An air hose has to feed a quick exhaust valve that plugs straight into a sliding station. This part joins hose and valve and holds both on the station.

Datum: the station's joint face, the bore axis, and the station's flat front, 59 mm before the axis. The valve's plug-in stem enters that front 5 mm left of the joint face and 24 mm below the axis. The valve stands upright, centred 12.5 mm before the front, and screws down by a G1/8 thread whose seat is 24 mm below the stem. The stem fits its hole closely. The station offers two M4 threads 19 mm left of the joint face, 29 and 40 mm below the axis.

The 6 mm hose comes from the left in a G1/8 fitting. Commissioning needs a second G1/8 port for a gauge.

Air: 60 kPa at most, 80 L/min. 30 a year.

The valve fixes where the block's top must be: 48 mm below the axis. Under it I put a body 43 mm long, 20 mm high and 25 mm deep, milled from 6061 and anodised.

One 6 mm gallery runs the whole length. The hose fitting goes in at the left end and the gauge port at the right, and the valve's port meets the gallery from above. A single drilling thus serves all three, and its 28 mm² is larger than the bore of a 6 mm hose. Each G1/8 thread is 7 mm deep.

A bracket 10 mm wide and 4 mm thick rises from the left end to the two M4 screws, and stays clear of the valve.

The stem and the screws would fight over the block's position. I drill the screw holes 4.5 mm, which gives 0.25 mm each way. The valve's stem finds its hole first, and the screws are tightened after.

The model, in CadQuery:

```python
"""Port block. The valve's stem pilots it in the station's hole, and its screws are tightened after.

x = 0 is the joint face, y = 0 the height of the bore axis and z = 0 the station's front; x runs to the right, y up and z to the front.
"""

import cadquery as cq

CLEAR = {3: 3.4, 4: 4.5, 5: 5.5}
G18_D = 9.73
G18_CORE = 8.8
PLATE_T = 10
INSIDE_R = 5.5
BRACKET_X, BRACKET_SCREWS = -19, (-29, -40)
BLOCK_X0, BLOCK_X1, BLOCK_W, BLOCK_H, BLOCK_TOP = -25, 18, 25, 20, -48
BRACKET_W, BRACKET_T, BRACKET_TOP = 10, 4, -23
GALLERY_D, PORT_THREAD, PORT_DRILL = 6, 7, 10.5
VALVE_X = -PLATE_T / 2
HOSE_Z = BLOCK_TOP - BLOCK_H / 2


def hole(port, d, depth):
    """A flat-bottomed hole down from the mouth of a port."""
    point, normal = port
    return cq.Workplane(cq.Plane(origin=point, normal=normal)).circle(d / 2).extrude(-depth)


def block_blank():
    low, r = BLOCK_TOP - BLOCK_H, 1
    inside = (BLOCK_X0 + BRACKET_W, BLOCK_TOP)
    return (
        cq.Workplane("XY")
        .polyline([(BLOCK_X0, low), (BLOCK_X1, low), (BLOCK_X1, BLOCK_TOP), inside,
                   (BLOCK_X0 + BRACKET_W, BRACKET_TOP), (BLOCK_X0, BRACKET_TOP)])
        .close()
        .extrude(BLOCK_W)
        .edges("|Z and (<X or >X or >Y)")
        .fillet(r)
        .edges(cq.selectors.NearestToPointSelector((*inside, BLOCK_W / 2)))
        .fillet(INSIDE_R)
    )


def block_ports():
    """Mouth and outward direction of the hose port, the gauge port and the valve port."""
    z = BLOCK_W / 2
    return [((BLOCK_X0, HOSE_Z, z), (-1, 0, 0)), ((BLOCK_X1, HOSE_Z, z), (1, 0, 0)), ((VALVE_X, BLOCK_TOP, z), (0, 1, 0))]


above_block = (
    cq.Workplane("XY", origin=(BLOCK_X0, BLOCK_TOP, BRACKET_T))
    .rect(BLOCK_X1 - BLOCK_X0, -BLOCK_TOP, centered=False)
    .extrude(BLOCK_W)
)
screw_holes = (
    cq.Workplane("XY")
    .pushPoints([(BRACKET_X, y) for y in BRACKET_SCREWS])
    .circle(CLEAR[4] / 2)
    .extrude(BLOCK_W)
)

result = block_blank().cut(above_block).cut(screw_holes)
for port in block_ports():
    result = result.cut(hole(port, G18_D, PORT_THREAD)).cut(hole(port, G18_CORE, PORT_DRILL))
result = result.cut(hole(block_ports()[0], GALLERY_D, BLOCK_X1 - BLOCK_X0))
```
